Thin plastic covers on a bed-top medical machine need something for their screws to bite into. This small part sits against the cover's inner wall and stands on the floor tray.
- The cover is 3 mm ABS; its inner wall leans inward by 4° going up.
- A 3.5 × 13 tapping screw comes up through the 3 mm tray. Its axis is 10 mm from the wall, measured 6 mm above the tray.
- If someone lifts the 12 kg machine by one cover, four blocks share the weight: about 30 N each, straight down.
- The screws are undone for repairs.
- Eight per machine, 2,400 a year.

ABS bonds well to an ABS cover, so the block is sawn from ABS bar. One end is cut at 4° to lie flat on the leaning wall; a square end would touch along one edge only.

The block is 16 mm wide and 12 mm high. The height matters most, because the screw pulls 10 mm away from the bond and tries to peel it. That is 30 N × 10 mm over a section modulus of 16 × 12² / 6 = 384 mm³, or 0.8 MPa at the bond's edge.

After the tray the screw has 10 mm left for the block, so it doesn't come out at the top. Its 2.8 mm pilot hole goes right through, with 4.6 mm of material behind it.

CAD program (build123d, mm):

```python
"""Shell block."""

from math import radians, tan
from build123d import *

ON_BASE = (Align.CENTER, Align.CENTER, Align.MIN)
SHELL_DRAFT = 4
LUMP_SIZE, LUMP_REACH = (16, 12), 10  # the blocks bonded into the shells

width, height = LUMP_SIZE
lean = height / 2 * tan(radians(SHELL_DRAFT))
with BuildPart() as block:
    with BuildSketch(Plane.XZ):
        Polygon((-6, 0), (LUMP_REACH + lean, 0), (LUMP_REACH - lean, height), (-6, height), align=None)
    extrude(amount=width / 2, both=True)
    Cylinder(2.8 / 2, height, align=ON_BASE, mode=Mode.SUBTRACT)  # pilot for a 3.5 tapping screw

result = block.part
```
